The control panel of a welding carriage has to keep dust and drizzle out of its box. I need the seal under the panel.

Everything is measured from the panel's centre. The panel is 1.5 mm aluminium, 137 × 111 mm with 3 mm corners. It rests on four round posts, 4.2 mm across, at x ±64, y ±52. They stand 2 mm above a steel rim, and that 2 mm is the gap to seal. The rim's opening is 129.8 × 103.8 mm, with its corners cut off diagonally, 9 mm along each side, to carry the posts.

Depots take the panel off for repairs, so the seal should stay put when they do. 300 a year.

The posts fix the gap at 2 mm however hard the screws are turned. A 3 mm closed-cell foam is therefore squeezed by a third at the posts. It must be a soft grade, such as an EPDM foam that presses back with no more than 0.02 N/mm² at that squeeze, or 0.07 N on each millimetre of the band. Over the 128 mm between posts this bows the panel by about 0.2 mm as a plain plate, and by perhaps 0.3 mm with its windows. Midway the foam is then still squeezed by over a fifth, which seals. A firm foam would lift the panel further and seal poorly there.

The outline follows the panel, and the opening follows the rim. That leaves a band 3.6 mm wide on all four sides. At the corners it widens with the rim, so that the foam closes round each post through a 4.2 mm hole.

The foam is self-adhesive and is stuck to the rim, so it stays in the box when the panel comes off.

It is one closed frame, without joints at which water could creep in. At 300 a year it is laser cut, which needs no cutting die.

The part in FreeCAD (millimetres):

```python
"""Gasket."""

import FreeCAD as App
import Part
from FreeCAD import Vector

CLINCH_HOLE = 4.2  # for M3 self-clinching parts


def grid(first, second):
    return [(a, b) for a in first for b in second]


BOX_SIZE = (142, 116, 55.5)
BOX_T = 2
BOX_X, BOX_Y = (BOX_SIZE[0] - BOX_T) / 2, (BOX_SIZE[1] - BOX_T) / 2
PANEL_SIZE = (137, 111)
PANEL_POSTS = grid((-64, 64), (-52, 52))
RIM_WIDTH = 4
RIM_GUSSET = 9
GASKET_T = 3


def rim(size, radius, thick):
    """A frame under the panel's edge, with a gusset for each post."""
    x, y = (half - BOX_T / 2 - 0.1 - RIM_WIDTH for half in (BOX_X, BOX_Y))
    side = [(x - RIM_GUSSET, -y), (x, RIM_GUSSET - y), (x, y - RIM_GUSSET), (x - RIM_GUSSET, y)]
    frame = Part.makeBox(size[0], size[1], thick, Vector(-size[0] / 2, -size[1] / 2, 0))
    frame = frame.makeFillet(radius, [e for e in frame.Edges if e.BoundBox.ZLength > thick / 2])
    points = [Vector(a, b, 0) for a, b in side + [(-a, -b) for a, b in side]]
    opening = Part.Face(Part.makePolygon(points + points[:1])).extrude(Vector(0, 0, thick))
    holes = [Part.makeCylinder(CLINCH_HOLE / 2, thick, Vector(a, b, 0)) for a, b in PANEL_POSTS]
    return frame.cut([opening] + holes)


result = rim(PANEL_SIZE, 3, GASKET_T)
Part.show(result)
```
